A carer opens this cover several times a day to lift tanks out of a bedside suction unit. Measure x from the middle, y from the housing's front, z from its top edge.

- Housing top: 230 × 340, R17. A lip inside it, 220.6 × 330.6, stands 6 high.
- Two small blocks on the housing's front edge, 3 wide and 2.5 high, at x ±92.
- Hinge: Ø4 pins at y 347, z 0, in ears 4.4 thick at x ±108.2, rounded to R6.
- It opens 100° and must stop against the housing's rear wall, which leans out 0.6° downward.
- A tank below rises to z 20.5, from x −106.5 to 56.5 and y 161 to 331.
- Loads: a folded diaper of 0.12 kg on top; a careless push of 10 N at the front edge when open.
- Room: up to z 50, y −30 to 400.
- It is the most visible surface, wiped daily; 2,000 a year.

The tank reaches 20.5 mm up, so a 3 mm skin at 26 mm overall leaves 2.5 mm above it. The top is flat, for the diaper, and its edge is rounded to R13. ABS, injection moulded in a polished cavity, gives the finish, and two pins form the hinge bores.

In front, a lens-shaped lip 146 mm long stands 13 mm out for the fingers and blends in with R8. It is hollow, but as drawn it still sinks: its ends are solid, some 8 mm thick, and the blend over the skirt is over 5 mm. Before it is made, the hollow must follow the outside at 3 mm, the skirt behind it must be thinned to 1.8 mm, and the solid ends must be cored from inside to 3 mm.

The skirt runs on 30 mm behind the pins. With an inner rib it makes a fork round each ear, and lobes under both carry 4.4 mm bores that turn freely on the pins. As drawn, these ribs are 3.1 mm thick where they meet the 3 mm skin, and would show as sink marks in the polished face. Before it is made, they must be thinned to 1.8 mm there, which leaves 1.3 mm at the pins.

When the lid is open, two heels 12 mm wide lie flat on the rear wall. A 10 N push at 360 mm acts on them at about 29 mm, so each takes some 60 N. The long skirts carry that past the pins. Recesses clear the two blocks on the housing's edge.

The part in FreeCAD (millimetres):

```python
"""Lid. Its side skirts run on past the pins, and so carry a push against the stop."""

import FreeCAD as App
import Part
from FreeCAD import Vector
from math import cos, radians, sin, tan

DRAFT = 0.6  # least draft of every moulded wall
ROOT = 0.8
WIDTH, DEPTH, CORNER = 230, 340, 17
REST_X, REST_W, REST_H = 92, 3, 2.5  # the two blocks on the housing's front edge
LID_H, LID_INSET, LID_WALL, LID_EDGE = 26, 1, 3, 13
GRIP_L, GRIP_OUT, GRIP_BLEND = 146, 13, 8  # the lid's finger lip
GRIP_R = (GRIP_L**2 / 4 + GRIP_OUT**2) / (2 * GRIP_OUT)
HINGE_OUT = 7
HINGE_BORE = 4.4
LID_OPEN = 100
HINGE_Y = DEPTH + HINGE_OUT
FORK_X, FORK_T, LID_TAIL, HEEL_X, HEEL_W = 104, 2.6, 30, 91, 12  # the lid's tail behind the pins
LID = (WIDTH - 2 * LID_INSET, HINGE_Y + LID_TAIL - LID_INSET, CORNER - LID_INSET)


def lean(height, draft=DRAFT):
    """How far a drafted wall moves over that height."""
    return abs(height) * tan(radians(draft))


def inset(size, by):
    """A rounded rectangle (length, width, radius) drawn in by that much all round."""
    return (size[0] - 2 * by, size[1] - 2 * by, size[2] - by)


def outline(size, z, at=(0, 0)):
    """The wire of a rounded rectangle at height z; with no radius its corners are sharp."""
    length, width, radius = size
    radius = max(radius, 0)
    x, y = length / 2 - radius, width / 2 - radius
    corners = [Vector(at[0] + i * x, at[1] + j * y, z) for i, j in ((1, 1), (-1, 1), (-1, -1), (1, -1))]
    if radius == 0:
        return Part.makePolygon(corners + corners[:1])
    arcs = [Part.makeCircle(radius, c, Vector(0, 0, 1), 90 * i, 90 * i + 90) for i, c in enumerate(corners)]
    edges = []
    for arc, following in zip(arcs, arcs[1:] + arcs[:1]):
        edges += [arc, Part.makeLine(arc.valueAt(arc.LastParameter), following.valueAt(following.FirstParameter))]
    return Part.Wire(edges)


def drafted(size, z0, z1, draft=DRAFT, at=(0, 0)):
    """A block of size (length, width, corner radius) at z0 that narrows by its draft toward z1."""
    end = inset(size, lean(z1 - z0, draft))
    return Part.makeLoft([outline(size, z0, at), outline(end, z1, at)], True, True)


def level(part, z):
    """The edges that lie flat at height z."""
    return [e for e in part.Edges if all(abs(v.Z - z) < 0.01 for v in e.Vertexes)]


def meeting(whole, *parts):
    """The edges above the rim where the parts of a fused whole meet."""
    old = Part.makeCompound([e for part in parts for e in part.Edges])
    found = []
    for e in whole.Edges:
        if e.CenterOfMass.z > 0.5:
            middle = Part.Vertex(e.valueAt((e.FirstParameter + e.LastParameter) / 2))
            if middle.distToShape(old)[0] > 0.01:
                found.append(e)
    return found


def tub(size, z0, z1, edge, draft=DRAFT, at=(0, 0)):
    """A drafted block whose edge at z1 is rounded: the outside or the inside of a vessel."""
    body = drafted(size, z0, z1, draft, at)
    return body.makeFillet(edge, level(body, z1))


def lid_dome(by=0):
    return tub(inset(LID, by), 0, LID_H - by, LID_EDGE - by, 3, (0, LID_INSET + LID[1] / 2))


def finger_lip(by=0):
    """The lens in front of the lid, as a turned section."""
    nose = GRIP_R - by
    radius = 5.5 - by
    toe = Vector(nose, 0, 0)
    knee = Vector(nose - 0.5, 0, 7.5 - 0.7 * by)
    top = Vector(GRIP_R - GRIP_OUT - 5, 0, 14.5 - 1.1 * by)
    foot = Vector(GRIP_R - GRIP_OUT - 5, 0, 0)
    # the knee is rounded
    down = (toe - knee).normalize()
    up = (top - knee).normalize()
    half = down.getAngle(up) / 2
    start = knee + down * (radius / tan(half))
    middle = knee + (down + up).normalize() * (radius / sin(half) - radius)
    end = knee + up * (radius / tan(half))
    section = Part.Wire([
        Part.makeLine(toe, start),
        Part.Arc(start, middle, end).toShape(),
        Part.makeLine(end, top),
        Part.makeLine(top, foot),
        Part.makeLine(foot, toe),
    ])
    lip = Part.Face(section).revolve(Vector(0, 0, 0), Vector(0, 0, 1), 360)
    lip = lip.translated(Vector(0, GRIP_R - GRIP_OUT, 0))
    return lip.common(drafted((2 * GRIP_L, 4 * GRIP_OUT, 0), 0, LID_H, 1, (0, LID_INSET + (0 if by else 2) - 2 * GRIP_OUT)))


def side_profile(points, thick):
    """A polygon of (y, z) points, made thick evenly about x = 0."""
    corners = [Vector(-thick / 2, y, z) for y, z in points]
    return Part.Face(Part.makePolygon(corners + corners[:1])).extrude(Vector(thick, 0, 0))


def hinge_lobe(thick, ahead):
    """It hangs under the lid's edge round the pin."""
    lobe = side_profile([(-ahead, 0), (-3.5, -5.8), (3, -6.3), (10, 0)], 2 * thick)
    return lobe.common(drafted((thick, 40, 0), 0, -8, 1))


def lid_heel():
    """It lies flat on the shell's rear wall when the lid is open."""
    past = radians(LID_OPEN - 90)
    outer, inner = [(HINGE_OUT - lean(y) - y * sin(past)) / cos(past) for y in (LID_TAIL, LID_TAIL - LID_WALL)]
    return side_profile([(-LID_WALL, 0), (-LID_WALL, -inner), (0, -outer), (0, 0)], HEEL_W)


dome, lip = lid_dome(), finger_lip()
lid = dome.fuse(lip).removeSplitter()
lid = lid.makeFillet(GRIP_BLEND, meeting(lid, dome, lip))

# even this radius fills some 5 mm of each tip; a larger one would sink the lip more
pocket = finger_lip(LID_WALL)
pocket = pocket.makeFillet(LID_WALL / 3, [e for e in pocket.Edges if e.CenterOfMass.y > 0 and e.CenterOfMass.z > 0.5])
lid = lid.cut(pocket).cut(lid_dome(LID_WALL))

# with the skirt, each rib forks round an ear
ribs = [
    drafted((FORK_T + 2 * lean(LID_H), 2 * LID_TAIL, 1), LID_H, 0, at=(x, DEPTH + LID_TAIL)).common(lid_dome(1))
    for x in (-FORK_X, FORK_X)
]
shell = lid
lid = shell.multiFuse(ribs).removeSplitter()
lid = lid.makeFillet(ROOT, meeting(lid, shell, *ribs))

tail = []
for side in (-1, 1):
    tail.append(hinge_lobe(FORK_T, HINGE_OUT - 1.2).translated(Vector(side * FORK_X, HINGE_Y, 0)))
    tail.append(hinge_lobe(LID_WALL, 12).translated(Vector(side * (LID[0] - LID_WALL) / 2, HINGE_Y, 0)))
    tail.append(lid_heel().translated(Vector(side * HEEL_X, HINGE_Y + LID_TAIL, 0)))
lid = lid.multiFuse(tail).removeSplitter()

for x in (-REST_X, REST_X):
    lid = lid.cut(drafted((REST_W + 1, 12, 0), 0, REST_H + 0.2, 5, (x, 0)))
lid = lid.cut(Part.makeCylinder(HINGE_BORE / 2, WIDTH, Vector(-WIDTH / 2, HINGE_Y, 0), Vector(1, 0, 0)))

result = lid
Part.show(result)
```
